A plastic end cap covers the roller ends of a conveyor, and a small fitting must fasten it to the steel rail below and also keep three roller axles from lifting out of their open slots. The datum is where the cap's underside meets the rail's outer face, with y away from the rollers and z up: the axles are 11 mm hexagons, a corner upward, at x = −82, 0 and 82, z = −27, and end at y = 7. The rail has 5.5 mm holes at x = ±41, z = −27, reached only from the rollers' side; the cap has M5 inserts at x = ±41, y = 27, which may stray 2 mm in y. A snagged carton can lift an axle with 180 N, and 800 fittings are needed each year.

Cap and rail meet at a right angle, so the fitting is an angle: 4 mm S235, laser-cut, folded, tumbled and zinc-plated.

The 60 mm foot lies under the cap. Its screw holes are slots with 4 mm of travel, so they follow inserts that stray 2 mm either way. The web lies on the rail and has two tapped M5 holes, because a screwdriver comes only from between the rollers and no nut could be held behind.

The web is also the keeper. Over the axles its lower edge lies 20.2 mm below the cap, about 0.4 mm above their corners: they can't climb out, yet aren't clamped. A 24 mm notch clears the middle axle, and two arms widen the keeper to 184 mm to reach the outer ones.

Each arm is 12.2 mm deep. At 180 N, 27 mm out, it sees 4.9 N m on 99 mm³, or 49 MPa.

CAD program (build123d, mm):

```python
"""Cap cleat. Origin where the cap's underside meets the rail's outer face. Its screws are reached between the rollers."""

import math
from build123d import *

SIDES = (-1, 1)  # right, left
ON_TOP, BELOW = (Align.CENTER, Align.CENTER, Align.MIN), (Align.CENTER, Align.CENTER, Align.MAX)
CLEAR = {3: 3.4, 4: 4.5, 5: 5.5, 6: 6.6, 8: 9}  # ISO 273 clearance holes
CAP_Z = 552
CLEAT = (110, 60, 36)
CLEAT_T = 4
CLEAT_SCREW = 27
CLEAT_PITCH = 82
CLEAT_SLOT = 4
KEEPER_L, KEEPER_NOTCH, KEEPER_PLAY = 184, 24, 0.4  # each cleat keeps three axles down in their slots
CAP_SCREW_Y = 326
RAIL_Y = 296
RAIL_T = 3
ROLLER_Z = 525
AXLE_FLATS = 11


def tan(degrees):
    return math.tan(math.radians(degrees))


def outline(points, plane=Plane.XY):
    """A polygon; a point's third number is the radius of its corner."""
    with BuildSketch() as shape:
        with BuildLine():
            Polyline(*[p[:2] for p in points], close=True)
        make_face()
        for x, y, r in (p for p in points if len(p) > 2):
            fillet(shape.vertices().sort_by_distance((x, y, 0))[0], r)
    return plane * shape.sketch


def folded(points, t, plane):
    """Section of a sheet folded along a line of points, inside radius t; the metal lies to the line's left."""
    ways = [(Vector(b) - Vector(a)).normalized() for a, b in zip(points, points[1:])]
    lefts = [Vector(-w.Y, w.X) * t for w in ways]
    near, far = [points[0]], [tuple(Vector(points[0]) + lefts[0])[:2]]
    for k, p in enumerate(points[1:-1]):
        left = ways[k].cross(ways[k + 1]).Z > 0
        near.append((*p, 2 * t if left else t))
        far.append((*tuple(Vector(p) + (lefts[k] + lefts[k + 1]) / (1 + ways[k].dot(ways[k + 1])))[:2], t if left else 2 * t))
    return outline([*near, points[-1], tuple(Vector(points[-1]) + lefts[-1])[:2], *far[::-1]], plane)


def holes(d, spots, plane=Plane.XY):
    with BuildSketch(plane) as shape:
        with Locations(*spots):
            Circle(d / 2)
    return shape.sketch


CLEAT_HOLES = [(k * CLEAT_PITCH / 2, -CLEAT_SCREW) for k in SIDES]

(w, foot, h), t = CLEAT, CLEAT_T
keeper = round(CAP_Z - ROLLER_Z - AXLE_FLATS * tan(30) - KEEPER_PLAY, 1)
with BuildPart() as cleat:
    extrude(folded([(foot, 0), (0, 0), (0, -h)], t, Plane.YZ), amount=w / 2, both=True)
    with Locations((0, t / 2, -keeper)):
        Box(KEEPER_L, t, keeper - 2 * t, align=ON_TOP)
        Box(KEEPER_NOTCH, t, h, align=BELOW, mode=Mode.SUBTRACT)
    with BuildSketch():
        with Locations(*[(x, CAP_SCREW_Y - RAIL_Y - RAIL_T) for x, _ in CLEAT_HOLES]):
            SlotCenterToCenter(CLEAT_SLOT, CLEAR[5], rotation=90)
    extrude(amount=-t, mode=Mode.SUBTRACT)
    extrude(holes(5, CLEAT_HOLES, Plane.XZ), amount=-t, mode=Mode.SUBTRACT)

result = cleat.part
```
